- A robot fingertip needs a core piece that hinges in the finger, is driven there, and carries the moulded tip.
- Datum: middle of the end hinge; x along its pin, y toward the back, z toward the tip.
- Hinge: a bronze bush, 4 mm outside and 9.6 mm long, between cheeks 9.7 mm apart. Travel is 0 to 90° toward the front.
- Drive: a link with an eye 4.4 mm wide and 2 mm in radius pushes a 2 mm pin at y = 2.9, z = -3.4, with up to 242 N.
- A rod magnet, 1.5 × 6 mm, along x at y = -3.1, z = -1.4, tells the angle.
- The tip slides on from +z. Inside it, above z = 6.8, is a socket 7.3 mm wide that narrows to 7.1, from about y = -0.5 to 7.1, up to z = 14.2. Its lower front edge has a 1 mm bevel. Crush ribs on its front and back reach up to 0.05 mm past y = -0.4 and y = 7. A 2 mm cross pin at y = 3, z = 10.5 keeps it on.
- Load: 30 N across the tip at z = 19. Dry indoor use.
- 800 a year.

Everything here lies along x: hinge, crank pin, magnet and cross pin. So I make the piece a 7 mm thick profile, milled with all its bores from one side; the other side is only faced. The bores then stay true to each other, which the angle reading needs.

Round the hinge the profile has a 4.8 mm radius, with a lobe for the crank pin. A 4.6 mm notch lets the link's eye in and leaves two ears of 1.2 mm. The pin presses on them with 242 / (2 × 1.2 × 2) = 50 MPa, which is easy for 7075. The notch is scooped deeper with a 14 mm cutter, so the eye can turn.

Above the hinge a plain stub, 7.4 mm deep, rises to z = 14. It is long, and the socket's crush ribs grip it in front and behind, so that the tip can't rock on it. The 30 N bend its root with about 6 MPa. Its top edges are rounded by 1.5 mm to enter the tip.

The model, in FreeCAD:

```python
"""Tip tongue."""

import math
import FreeCAD as App
import Part
from FreeCAD import Vector

PIN_D = 2
BUSH_D = 4
PRESS = 0.02
PIN_SEAT = PIN_D - PRESS
TONGUE_HALF, TONGUE_R, TONGUE_ROOT, TONGUE_TOP, TONGUE_BACK, LOBE = 3.5, 4.8, 4.9, 6.8, 7, 2.1
NOTCH_HALF = 2.3
NOTCH_FLOOR = [(-6, -2.6), (8, -2.6)]
CRANK, ANGLE, EYE = 4.5, -50, 2  # the crank, straight; the radius of the link's eye
EYE_ROOM = 0.1
MAGNET_D = 1.5
MAGNET_R = 3.4
MAGNET_ANGLE = -155
TIP_STUB, TIP_PIN = (-0.4, 7, 14), (3, 10.5)  # front, back and top of the tongue's stub; its cross pin
NOTCH_CUTTER = 14
X = Vector(1, 0, 0)


def polar(r, degrees):
    return r * math.cos(math.radians(degrees)), r * math.sin(math.radians(degrees))


def outline(corners):
    """A flat face through corners (y, z), or (y, z, radius) where they are rounded."""
    points, bends = [Vector(0, c[0], c[1]) for c in corners], []
    for k, (corner, p) in enumerate(zip(corners, points)):
        if len(corner) < 3:
            bends.append([p])
            continue
        a = (points[k - 1] - p).normalize()
        b = (points[(k + 1) % len(points)] - p).normalize()
        r, half = corner[2], math.acos(max(-1, a.dot(b))) / 2
        trim = r / math.tan(half)
        middle = (a + b).normalize() * (r / math.sin(half) - r)
        bends.append([p + a * trim, p + middle, p + b * trim])
    edges = []
    for bend, after in zip(bends, bends[1:] + bends[:1]):
        if len(bend) > 1:
            edges.append(Part.Arc(*bend).toShape())
        if (bend[-1] - after[0]).Length > 1e-6:
            edges.append(Part.LineSegment(bend[-1], after[0]).toShape())
    return Part.Face(Part.Wire(edges))


def slab(start, end, corners):
    """Sketches an outline across the x axis and extrudes it from start to end."""
    face = outline(corners)
    face.translate(X * start)
    return face.extrude(X * (end - start))


def drill(at, d):
    """A bore across the whole tongue."""
    return Part.makeCylinder(d / 2, 2 * TONGUE_HALF, Vector(TONGUE_HALF, *at), -X)


def reamed(at, d, lead=0.2):
    """A bore across the whole tongue, with a 90 degree lead-in."""
    depth = lead + 0.1
    sink = Part.makeCone(d / 2 + lead, d / 2 + lead - depth, depth, Vector(TONGUE_HALF, *at), -X)
    return [drill(at, d), sink]


MAGNET_AT = polar(MAGNET_R, MAGNET_ANGLE)


def around(centre, r, start, end):
    """The rounded corner whose arc runs about a centre from one direction to another."""
    u, v = polar(r / math.cos(math.radians(end - start) / 2), (start + end) / 2)
    return centre[0] + u, centre[1] + v, r


CRANK_PIN = polar(CRANK, ANGLE)
SCALLOP = polar(CRANK - EYE - EYE_ROOM + NOTCH_CUTTER / 2, ANGLE)  # the notch is deeper under a short link's eye: its cutter's centre there
LOBE_SLOPE = 45  # from the crank's lobe to the tongue's back


def tongue(top):
    """The tongue that turns in a fork, with its crank and the notch for the link."""
    belly = ANGLE - math.degrees(math.acos((TONGUE_R - LOBE) / CRANK))
    lobe = around(CRANK_PIN, LOBE, belly, -LOBE_SLOPE)
    body = slab(-TONGUE_HALF, TONGUE_HALF, [
        (-TONGUE_R, top),
        around((0, 0), TONGUE_R, -180, belly),
        lobe,
        (TONGUE_BACK, lobe[1] + (TONGUE_BACK - lobe[0]) / math.tan(math.radians(LOBE_SLOPE)), 5),
        (TONGUE_BACK, top),
    ])
    body = body.cut(slab(-NOTCH_HALF, NOTCH_HALF, NOTCH_FLOOR + [(8, -8), (-6, -8)]))
    body = body.cut(Part.makeCylinder(NOTCH_CUTTER / 2, 2 * NOTCH_HALF, Vector(-NOTCH_HALF, *SCALLOP), X))
    bores = reamed((0, 0), BUSH_D) + reamed(CRANK_PIN, PIN_SEAT, 0.15) + [drill(MAGNET_AT, MAGNET_D + 0.05)]
    for bore in bores:
        body = body.cut(bore)
    return body.removeSplitter()


front, back, top = TIP_STUB
stub = slab(-TONGUE_HALF, TONGUE_HALF, [
    (-3, TONGUE_ROOT), (back, TONGUE_ROOT), (back, top, 1.5),
    (front, top, 1.5), (front, TONGUE_TOP, 1.6), (-3, TONGUE_TOP),
])
part = tongue(TONGUE_TOP).fuse(stub).removeSplitter()
for bore in reamed(TIP_PIN, PIN_SEAT):
    part = part.cut(bore)

result = part.removeSplitter()
Part.show(result)
```
